This piece keeps one propeller of a 16 g toy quadcopter off walls in a light touch, about 0.2 N from outboard. The owner fits it from below and removes it, both by hand.

Datum: the propeller's shaft axis at floor level; 0° points outboard; mm.

- Propeller: radius 15, blades between z 21.6 and 23.6.
- Motor cup to hold on to: 7.9 outside diameter, free from z 5 to 10.2, where the body's underside begins.
- Inboard, a bulge 114° wide stands out from the cup.
- The cup has three openings, 20° wide, at 0° and ±112°, with sills at z 8.42. The motor behind them has radius 3.0 and mustn't be touched.

Lift is scarce, so weight and blocked air both count. Indoor use. One shape must serve all four corners: 800,000 a year.

Snapping on and off by hand, and giving way in a bump, suit PP; 800,000 a year suit injection moulding.

The collar is an open ring, 1.2 mm thick, with a 7.82 mm bore that grips the 7.9 mm cup. Its 118° gap fits round the bulge, which stops it turning. Three ramped hooks reach in to radius 3.3, so they catch 0.65 mm deep and stay 0.3 mm off the motor. Lips at the collar's tips give a fingernail a hold.

Two bowed spokes, 0.85 mm wide, pass under the propeller and rise outside it to a 115° rail at z 22.3 to 23.1, level with the blades. The rail is 1.8 mm wide and tapers to 1 mm at its tips. A thicker pad in its middle stands 2.4 mm from the blade tips.

I estimate 0.13 N/mm, so 0.2 N moves the rail 1.5 mm. About 0.3 N would reach the blade; this needs a test.

The part in CadQuery (millimetres):

```python
"""Guard."""

import math
import cadquery as cq

TRAY_BOTTOM = 10.2
COLLAR_BORE, COLLAR_R, COLLAR_BOTTOM, COLLAR_ANGLE, COLLAR_LIP_R, COLLAR_WIDEST = 7.82, 5.1, 7.3, 242, 5.7, 9
HOOK_HEADINGS = (0, 112, -112)
HOOK_R = 3.3
HOOK_BOTTOM = 8.5
HOOK_ANGLE = 15
RAIL_R, RAIL_W, RAIL_TIP_W, RAIL_Z, RAIL_T, RAIL_ANGLE = 18.85, 1.8, 1, 22.3, 0.8, 115
PAD_IN, PAD_OUT, PAD_DROP, PAD_ANGLE, PAD_RAMP = 17.4, 18.7, 1.1, 17, 35
SPOKE_HEADING, SPOKE_OFFSET, SPOKE_W, GUSSET_R = 27.5, 2.1, 0.85, 1.3
SPOKE_INNER = [(4.4, 9.3), (9.5, 9.75), (13.3, 11.7), (15.7, 14.6), (17.25, 18.3), (17.8, RAIL_Z + RAIL_T)]  # radius, height
SPOKE_OUTER = [(4.4, 7.6), (9.9, 8.6), (14, 10.8), (16.6, 14), (18.4, 17.9), (19.25, RAIL_Z + RAIL_T)]


def polar(r, angle):
    return r * math.cos(math.radians(angle)), r * math.sin(math.radians(angle))


def upright(heading):
    """The half plane through the z axis at that heading: its x is the radius, its y the height."""
    return cq.Workplane(cq.Plane((0, 0, 0), (*polar(1, heading), 0), (*polar(1, heading - 90), 0)))


def turned(profile, angle=360, heading=0):
    """A profile of (radius, height) turned through that angle about z, centred on the heading."""
    return upright(heading - angle / 2).polyline(profile).close().revolve(angle, (0, 0, 0), (0, 1, 0))


def spoke(way):
    """A bowed spoke, flared under the rail."""
    bow = (
        upright(way * 45 - 25)
        .spline(SPOKE_INNER)
        .lineTo(*SPOKE_OUTER[-1])
        .spline(SPOKE_OUTER)
        .moveTo(*SPOKE_INNER[0])
        .lineTo(*SPOKE_OUTER[0])
        .wire()
        .revolve(50, (0, 0, 0), (0, 1, 0))
    )
    x, z = way * SPOKE_OFFSET, RAIL_Z + 0.2
    side = SPOKE_W / 2
    flange = side + GUSSET_R + 0.1
    front = (
        cq.Workplane("YZ")
        .moveTo(x - side, z - RAIL_Z)
        .lineTo(x - side, z - GUSSET_R)
        .tangentArcPoint((-GUSSET_R, GUSSET_R))
        .lineTo(x - flange, z)
        .lineTo(x - flange, z + 2 * RAIL_T)
        .lineTo(x + flange, z + 2 * RAIL_T)
        .lineTo(x + flange, z)
        .lineTo(x + side + GUSSET_R, z)
        .tangentArcPoint((-GUSSET_R, -GUSSET_R))
        .lineTo(x + side, z - RAIL_Z)
        .close()
        .extrude(RAIL_R + RAIL_W)
        .rotate((0, 0, 0), (0, 0, 1), way * SPOKE_HEADING)
    )
    return bow.intersect(front)


def rail_pad():
    """The thick middle of the rail, ramped at both ends."""
    bottom, top = RAIL_Z - PAD_DROP, RAIL_Z + RAIL_T
    pad = turned([(PAD_IN + 0.1, bottom), (PAD_OUT - 0.3, bottom), (PAD_OUT, RAIL_Z + 0.1), (PAD_OUT, top), (PAD_IN, top)], 2 * PAD_ANGLE)
    for way in (1, -1):
        end = way * PAD_ANGLE / 2
        ramp = cq.Plane(
            origin=(*polar(PAD_IN, end), bottom),
            normal=(*polar(1, end + way * (90 + PAD_RAMP)), -math.tan(math.radians(PAD_RAMP))),
        )
        pad = pad.cut(cq.Workplane(ramp).rect(60, 60).extrude(30))
    return pad


def make_guard():
    half, bore, ramp_top, lip = RAIL_ANGLE / 2, COLLAR_BORE / 2, TRAY_BOTTOM - 0.35, 12
    # open collar, a little closer than the cup; pushed up from below, its ramped hooks snap into the cup, and a nail lifts them out by the lips at its tips
    guard = turned([(bore, COLLAR_BOTTOM), (COLLAR_R - 0.04, COLLAR_BOTTOM), (COLLAR_R, COLLAR_WIDEST), (COLLAR_R - 0.04, TRAY_BOTTOM),
                    (bore + 0.25, TRAY_BOTTOM), (bore, TRAY_BOTTOM - 0.3)], COLLAR_ANGLE)
    for heading in HOOK_HEADINGS:
        guard = guard.union(turned([(HOOK_R, HOOK_BOTTOM), (bore + 0.3, HOOK_BOTTOM), (bore + 0.3, ramp_top), (bore + 0.02, ramp_top), (HOOK_R, HOOK_BOTTOM + 0.5)], HOOK_ANGLE, heading))
    for way in (1, -1):
        guard = guard.union(turned([(COLLAR_R - 0.3, COLLAR_BOTTOM), (COLLAR_LIP_R - 0.2, COLLAR_BOTTOM), (COLLAR_LIP_R, COLLAR_WIDEST), (COLLAR_R - 0.3, COLLAR_WIDEST + 0.5)],
                                   lip, way * (COLLAR_ANGLE - lip) / 2))
    # flat rail that tapers to its tips, with a pad in the middle
    outer, inner = [
        [polar(RAIL_R + way * (RAIL_W - (RAIL_W - RAIL_TIP_W) * (k / 6) ** 4) / 2, half * k / 6) for k in range(-6, 7)]
        for way in (1, -1)
    ]
    rail = (
        cq.Workplane("XY", origin=(0, 0, RAIL_Z))
        .spline(outer)
        .threePointArc(polar(RAIL_R, half + 1), inner[-1])
        .spline(inner)
        .moveTo(*inner[0])
        .threePointArc(polar(RAIL_R, -half - 1), outer[0])
        .wire()
        .extrude(RAIL_T)
    )
    return guard.union(rail.union(rail_pad())).union(spoke(1)).union(spoke(-1))


result = make_guard()
```
